This part joins a suction gripper's nose to the tool plate of a robot's wrist, and brings the vacuum to the nose.

Datum: centre of the tool plate's face, x level and y up.

- Tool plate: M4 threads at x ±23, y ±25, and two 4 mm dowels at (23, 12) and (-23, -12), standing 7 mm out.
- Nose: a flat-backed cylinder, 56 mm across and on the same centre. Two M4 screws come through it at y ±20 and reach 13 mm past its back. A 4.2 mm air hole runs down its axis.
- A 6 mm hose arrives at the -x side on an M5 fitting. Vacuum is 0.8 bar and the joint to the nose must be tight.
- Load: 200 N up or down, 41 mm in front of the nose's back face.
- The gripper must come off without disturbing the wrist.

Quantity: 60 a year.

An air way, two screw patterns and a pair of dowel holes in one small block make this a milled piece of 6061-T6, powder-coated with its joints masked.

The plate is 60 x 64 and 16 thick. Its four fixing screws sit 34 mm from the centre, so their 7 mm heads clear the 56 mm nose by 2.5 mm and the gripper comes off with the nose in place. The dowel holes are 8 mm deep for dowels that stand 7 mm out.

The 16 mm thickness gives room for the air way. An M5 port in the side leads into a 4.2 mm cross hole at mid-thickness, which meets a hole drilled 11 mm deep from the front. That hole opens into a recess 9.5 across and 1.2 deep, where a 1.5 mm O-ring is squeezed by 20% under the nose.

The load's 11 N m on the 50 mm screw spacing is only about 0.1 kN a screw.

The model, in build123d:

```python
"""Gripper base."""

import math
from collections import namedtuple
from build123d import *

UP = (0, 0, 1)
DOWN = (0, 0, -1)
RIGHT = (1, 0, 0)
SIDES = (-1, 1)
LEAD = 0.5  # lead-in of bores, spigots and shaft ends
PITCH = {3: 0.5, 4: 0.7, 5: 0.8, 6: 1, 8: 1.25, 10: 1.5, 12: 1, 16: 2, 20: 1.5}  # M12 and M20 are the fine threads of switches, plugs and shock absorbers
CLEAR = {3: 3.4, 4: 4.5, 5: 5.5, 6: 6.6, 8: 9, 10: 11}
SINK = {4: 8, 5: 10, 6: 11, 8: 14, 10: 18}
DOWEL_FIT, PEG_D, PEG_L = 0.02, 4, 14  # the small dowels of wrist and tool stand half in each piece
Holes = namedtuple("Holes", "kind d points way depth blind sink", defaults=(False, None))


def tapped(m, points, way, depth, blind=False):
    return Holes("tap", m, points, way, depth, blind)


def cleared(m, points, way, depth, sink=0):
    return Holes("drill", CLEAR[m], points, way, depth, False, (SINK[m], sink) if sink else None)


def drilled(d, points, way, depth, blind=False):
    return Holes("drill", d, points, way, depth, blind)


def reamed(d, points, way, depth, blind=False):
    return Holes("ream", d, points, way, depth, blind)


def slipped(d, points, way, depth, blind=False):
    """Holes that slip over ISO 2338 dowels."""
    return reamed(d + DOWEL_FIT, points, way, depth, blind)


def oblong(x0, x1, y0, y1, r=0):
    """Corners of a rectangle, clockwise, each with its radius."""
    return [(x0, y0, r), (x0, y1, r), (x1, y1, r), (x1, y0, r)]


GRIP_BASE, GRIP_BASE_T, GRIP_SPOTS = oblong(-30, 30, -32, 32, 6), 16, [(a * 23, b * 25) for a in SIDES for b in SIDES]
GRIP_PEGS = [(s * 23, s * 12) for s in SIDES]
NOSE_SCREW = 20
AIR_D = 4.2
GRIP_GLAND = (9.5, 1.2)
GRIP_PORT = tapped(5, [(GRIP_BASE[0][0], 0, GRIP_BASE_T / 2)], RIGHT, 6)
GRIP_BASE_HOLES = [cleared(4, [(x, y, GRIP_BASE_T) for x, y in GRIP_SPOTS], DOWN, GRIP_BASE_T),
                   tapped(4, [(0, s * NOSE_SCREW, GRIP_BASE_T) for s in SIDES], DOWN, GRIP_BASE_T),
                   slipped(PEG_D, [(x, y, 0) for x, y in GRIP_PEGS], UP, PEG_L / 2 + 1, True),
                   Holes("drill", AIR_D, [(0, 0, GRIP_BASE_T)], DOWN, 11, True, GRIP_GLAND), drilled(AIR_D, GRIP_PORT.points, RIGHT, 30, True), GRIP_PORT]


def bends(points, closed):
    """For each corner: where its arc starts, its middle, where it ends, its radius and its turn (left is positive)."""
    out = []
    for k, (x, y, r) in enumerate(points):
        here = Vector(x, y)
        if not r or not closed and k in (0, len(points) - 1):
            out.append((here, here, here, 0, 0))
            continue
        a, b = (here - Vector(points[k - 1][:2])).normalized(), (Vector(points[(k + 1) % len(points)][:2]) - here).normalized()
        turn = math.atan2(a.cross(b).Z, a.dot(b))
        run = r * math.tan(abs(turn) / 2)
        out.append((here - a * run, here + (b - a).normalized() * r * (1 / math.cos(turn / 2) - 1), here + b * run, r, turn))
    return out


def outline(points):
    """A sketch of straight sides and rounded corners."""
    corners = bends(points, True)
    with BuildSketch() as sketch:
        with BuildLine():
            for before, (start, middle, end, radius, _) in zip([corners[-1], *corners], corners):
                if (start - before[2]).length > 1e-6:
                    Line(before[2], start)
                if radius:
                    ThreePointArc(start, middle, end)
        make_face()
    return sketch.sketch


def slab(points, z0, z1, plane=Plane.XY, mode=Mode.ADD):
    extrude(plane.offset(z0) * outline(points), z1 - z0, dir=plane.z_dir, mode=mode)


def pegs(diameter, points, way, length, mode=Mode.ADD):
    with Locations(*(Plane(origin=p, z_dir=way) for p in points)):
        Cylinder(diameter / 2, length, align=(Align.CENTER, Align.CENTER, Align.MIN), mode=mode)


def cones(wide, narrow, points, way):
    with Locations(*(Plane(origin=p, z_dir=way) for p in points)):
        Cone(wide / 2, narrow / 2, (wide - narrow) / 2, align=(Align.CENTER, Align.CENTER, Align.MIN), mode=Mode.SUBTRACT)


def drill(rows):
    for row in rows:
        pegs(row.d, row.points, row.way, row.depth, Mode.SUBTRACT)
        if row.kind == "tap" and row.blind:  # the tap drill runs on three pitches
            pegs(row.d - PITCH[row.d], row.points, row.way, row.depth + 3 * PITCH[row.d], Mode.SUBTRACT)
        if row.kind == "ream":
            cones(row.d + 2 * LEAD, row.d, row.points, row.way)
        if row.kind == "countersink":
            cones(row.sink[0], row.d, row.points, row.way)
        elif row.sink:
            pegs(row.sink[0], row.points, row.way, row.sink[1], Mode.SUBTRACT)


points = GRIP_BASE
thick = GRIP_BASE_T
holes = GRIP_BASE_HOLES
z0 = 0

with BuildPart() as part:
    slab(points, z0, z0 + thick)
    drill(holes)

result = part.part
```
